The inner door of a glovebox's vacuum lock is held by two pins, and the 3 mm chamber wall is too thin for them. Please design what carries the pins.

Datum is the lock's axis at the wall's inner face. The pins have M12 threads and 35 mm shoulders, which seat 12 mm in from that face. They stand 250 mm from the axis, one 50° above the horizontal towards the back, the other opposite. Tightening the door pulls each into the chamber with 2.5 kN.

The lock's spigot, 424 mm across, passes through the wall inside your part. On the wall's outer side twelve M6 studs on a 460 mm circle hold the lock; the load should end there. The chamber's frame comes up to 235 mm below the axis. It stands in dry gas. 300 a year.

The load has to travel from two points to twelve studs, so the part is a ring welded flat to the wall, with a lug for each pin. It reaches from 425 to 486 mm across: the bore clears the spigot, and the 460 mm stud circle runs through the middle of the band.

Thickness follows from the pins' seat, 12 mm. Each pin stands 20 mm outside the stud circle, so a lug about 45 mm wide bends with 2500 x 20 / (45 x 12² / 6) = 46 MPa, which is easy for 304. The M12 holes are tapped right through.

Below, the full circle would reach 243 mm and strike the frame at 235. A flat at 233 mm clears it by 2.

Ring and lugs are one piece, laser-cut from plate. Only the two threads are added, and no weld lies between pin and ring.

CAD program (build123d, mm):

```python
"""Backing ring. Leads the inner door's 5 kN from its two pins to the lock's studs; the flat clears the chamber's frame.
The origin lies on the lock's axis at the pins' seat, 12 mm in from the wall's inner face; z leads into the chamber, x to the upper pin"""

from build123d import *

STAND_H = 970
END_FLANGE_W = 33
LOCK_Z = 1238
LOCK_FLANGE_D = 486
DOOR_D = 424
RING_T = 12
BAR_ANGLE = 50
PIVOT_R = 250
ZERO = Vector(0, 0, 0)
CUT = Mode.SUBTRACT


def rod(d, z0, z1, *places, mode=Mode.ADD):
    """A cylinder along z of each place."""
    with Locations(*(places or [ZERO])), Locations((0, 0, (z0 + z1) / 2)):
        Cylinder(d / 2, abs(z1 - z0), mode=mode)


def drill(d, z0, z1, *places):
    rod(d, z0, z1, *places, mode=CUT)


def outline(points):
    """A sketch through corners (x, y) or (x, y, radius); a negative radius is a chamfer."""
    with BuildSketch() as sketch:
        with BuildLine():
            Polyline(*[p[:2] for p in points], close=True)
        make_face()
        for p in points:
            if len(p) > 2 and p[2]:
                (fillet if p[2] > 0 else chamfer)(sketch.vertices().sort_by_distance((p[0], p[1], 0))[0], abs(p[2]))
    return sketch.sketch


def oblong(w, h, r=0, x=0, y=0):
    return [(x + a * w / 2, y + b * h / 2, r) for a, b in ((-1, -1), (1, -1), (1, 1), (-1, 1))]


def slab(points, z0, z1, on=Plane.XY, mode=Mode.ADD):
    """An outline on a plane, extruded from z0 to z1."""
    plane = on if isinstance(on, Plane) else Plane(on)
    extrude(plane.offset(z0) * outline(points), z1 - z0, dir=plane.z_dir, mode=mode)


LUG_SPOTS = [Rot(0, 0, angle) * Pos(PIVOT_R, 0, 0) for angle in (0, 180)]


def door_lug(on=Location()):
    slab([(-45, -24), (20, -20, 12), (20, 20, 12), (-45, 24)], -RING_T, 0, on)


with BuildPart() as part:
    rod(LOCK_FLANGE_D, -RING_T, 0)
    for spot in LUG_SPOTS:
        door_lug(spot)
    slab(oblong(LOCK_FLANGE_D, END_FLANGE_W + 4, 0, 0, STAND_H + END_FLANGE_W / 2 - LOCK_Z), -RING_T, 0, Rot(0, 0, 180 + BAR_ANGLE), CUT)
    drill(DOOR_D + 1, -RING_T, 0)
    drill(12, -RING_T, 0, *LUG_SPOTS)

result = part.part
```
